A small water tank wets a mop cloth through wicks. It keeps its water from running out through them only while its filler is airtight, so the filler's closure matters more than its size suggests.
- Filler: a plain round hole, 12 mm across and 4.5 mm long, with a small lead-in.
- It opens in the floor of a recess, 54 x 21.2 mm with round ends and 2.5 mm deep. The hole lies 6 mm from the recess's centre, along its length.
- Hold against 0.6 kPa of suction from inside, and against splashing when the tank is carried.
- An owner with wet fingers opens and shuts it at every filling.
- It may stand at most 1.5 mm above the recess's edge.
- Tap water; 60,000 a year.

Silicone seals on a plain hole without a separate ring and stays soft in water. The spigot is 12.6 mm across, so the hole squeezes it by 0.6 mm. An 8 mm bore leaves a wall of 2.3 mm that yields to a thumb's push. The last millimetre tapers to find the hole.

The cap is 32 x 19 mm and 3.6 mm high, so it stands 1.1 mm above the recess's edge. Its rounded end follows the recess, 1.5 mm from the end wall. The cap is set off-centre over the hole, which leaves about 18 mm of free recess beyond a small tab at the other end. A fingertip fits there and lifts the tab.

It is moulded in one piece, with the parting line at the tab's underside.

The model, in FreeCAD:

```python
"""Fill plug. The origin lies on the recess's floor under the cap's centre, 9.5 from the recess's centre on the hole's side; x points along the recess, away from the tab, and z up."""

import FreeCAD as App
import Part
from FreeCAD import Vector
from math import cos, radians, sin, tan

FILLER_D = 12
FILLER_SHIFT = 6
RECESS_L = 54
PLUG_L, PLUG_W = 32, 19
PLUG_X = RECESS_L / 2 - PLUG_L / 2 - 1.5


def lean(height, draft):
    return height * tan(radians(draft))


def cap_outline(z, inset=0):
    """The cap's rounded outline at height z, moved in by the inset."""
    arcs = []
    for x_side, y_side, r, start in ((1, 1, 8.5, 0), (-1, 1, 2.5, 90), (-1, -1, 2.5, 180), (1, -1, 8.5, 270)):
        centre = Vector(x_side * (PLUG_L / 2 - r), y_side * (PLUG_W / 2 - r), z)
        angles = [radians(start + turn) for turn in (0, 45, 90)]
        arcs.append([centre + Vector(cos(a), sin(a), 0) * (r - inset) for a in angles])
    edges = []
    for i, points in enumerate(arcs):
        edges.append(Part.Arc(*points).toShape())
        edges.append(Part.LineSegment(points[-1], arcs[(i + 1) % len(arcs)][0]).toShape())
    return Part.Wire(edges)


def post(place, d, z0, z1, draft):
    """A drafted round post, d across at z0."""
    height = abs(z1 - z0)
    base, way = Vector(place[0], place[1], z0), Vector(0, 0, z1 - z0)
    if draft:
        return Part.makeCone(d / 2, d / 2 - lean(height, draft), height, base, way)
    return Part.makeCylinder(d / 2, height, base, way)


def make_fill_plug():
    cap = Part.makeLoft([cap_outline(0), cap_outline(3.6, lean(3.6, 2))], True, True)
    cap = cap.makeFillet(1.2, [e for e in cap.Edges if e.BoundBox.ZMin > 3.5])

    # finger tab
    tab = Part.makeBox(3, 9, 1.4, Vector(-PLUG_L / 2 - 2, -4.5, 1.2))
    tab = tab.makeFillet(0.8, [e for e in tab.Edges if e.BoundBox.ZLength > 1])

    spigot = (FILLER_SHIFT - PLUG_X, 0)
    plug = cap.multiFuse([
        tab,
        post(spigot, FILLER_D + 0.6, 0, -4, 0),
        post(spigot, FILLER_D + 0.6, -4, -5, 35),
    ])
    plug = plug.cut(post(spigot, FILLER_D - 4, -5, 0, 2))
    return plug.removeSplitter()


result = make_fill_plug()
Part.show(result)
```
